Inside a lobby robot, a formed plastic skirt has to be held to two 30 mm slotted posts whose centres are 85 mm to each side of the middle. The posts take M5 slot nuts in their front faces, and a 4 mm pin in each can carry the part from below. Level with the part's mid-height, and 15 mm behind the posts' front faces, the skirt's inside is 185.7 mm from the middle; it leans inward by 3.5° going up and widens by 1.5° toward the back. One M4 screw enters there from each side. A visitor may lean on the skirt with 200 N downward. Sixty are made a year.

Two posts and two leaning walls call for a strip with folded ends. It is laser cut from 4 mm 5052-H32, which takes the 4 mm bend radius, and the tabs are folded to the skirt's lean and draft. They then lie flat on the plastic, and the screws don't distort it. The tabs are drilled and tapped M4 after folding.

The web is 26 mm high and stands on edge. If one tab carried all 200 N, 100 mm outside its post, the bending stress at the post's hole would be 200 × 100 / 446 = 45 MPa, far below the alloy's yield.

The tabs reach back 32 mm from the web's front face, which leaves metal behind the screws. The lower edge is straight, so the strip rests on the two pins while its M5 screws are fitted through 5.5 mm holes.

CAD program (CadQuery, mm):

```python
"""High skirt rib, drawn where it stands in the robot: x = 0 is the middle, -y is ahead and z = 0 is the floor. The posts' front faces lie at y = -55, and the rib's mid-height at z = 440."""

import math
import cadquery as cq

COLUMN_Y = 15  # column, shoulders and neck
CLEAR = {3: 3.4, 4: 4.5, 5: 5.5, 6: 6.6, 8: 9, 10: 10.5}
POST = 30
POST_GRID = (170, 110)
POST_X, POST_FACE = POST_GRID[0] / 2, (POST_GRID[1] + POST) / 2
SHEET, BEND_R = 4, 4
RIB_TAB, RIB_SCREW = 28, 15  # from the posts' face toward the parting
SHELL = 4
DRAFT = 1.5
DECK_Z = 213
SKIRT_W = 205
SKIRT_LEAN = 3.5


def sin(a):
    return math.sin(math.radians(a))


def cos(a):
    return math.cos(math.radians(a))


def tan(a):
    return math.tan(math.radians(a))


def facing(origin, normal):
    """An upright or leaning face; its y points up."""
    return cq.Plane(origin=origin, xDir=cq.Vector(0, 0, 1).cross(normal), normal=normal)


def flank(y, z):
    """The flat right side of the skirt, ahead of its parting, at y and z, seen from outside."""
    half = SKIRT_W - (z - DECK_Z) * tan(SKIRT_LEAN)
    normal = cq.Vector(1, -tan(DRAFT), tan(SKIRT_LEAN)).normalized()
    return facing((half - (COLUMN_Y - y) * tan(DRAFT), y, z), normal)


z, high = 440, 26
y, lean = COLUMN_Y - POST_FACE, -SKIRT_LEAN
front = y - SHEET
side = flank(front, z)
x = (side.origin - side.zDir * SHELL).x
section = cq.Plane(origin=(x, front, z), xDir=(cos(lean), 0, -sin(lean)), normal=(sin(lean), 0, cos(lean)))

# The section of the bent strip, with the metal inside the bend
tab = RIB_TAB + SHEET
inner = SHEET * cos(DRAFT) / (1 + sin(DRAFT))
points = [
    (-x, 0),
    (0, 0),
    (tab * tan(DRAFT), tab),
    (tab * tan(DRAFT) - SHEET * cos(DRAFT), tab + SHEET * sin(DRAFT)),
    (-inner, SHEET),
    (-x, SHEET),
]
end = (
    cq.Workplane(section)
    .polyline(points)
    .close()
    .extrude(high, both=True)
    .edges(cq.selectors.NearestToPointSelector((x, front, z)))
    .fillet(BEND_R + SHEET)
    .edges(cq.selectors.NearestToPointSelector((x - inner, y, z)))
    .fillet(BEND_R)
    .intersect(cq.Workplane(origin=(POST_X, 0, z)).box(200, 200, high, centered=(False, True, True)))
)

# The screw from the shell into the tab
screw = cq.Workplane(flank(y + RIB_SCREW, z)).circle(4 / 2).extrude(-(SHELL + SHEET + 1))
end = end.cut(screw)

result = (
    cq.Workplane(origin=(0, y - SHEET / 2, z))
    .box(2 * POST_X, SHEET, high)
    .union(end)
    .union(end.mirror("YZ"))
    .copyWorkplane(cq.Workplane("XZ", origin=(0, y, z)))
    .pushPoints([(-POST_X, 0), (POST_X, 0)])
    .circle(CLEAR[5] / 2)
    .cutBlind(SHEET)
)
```
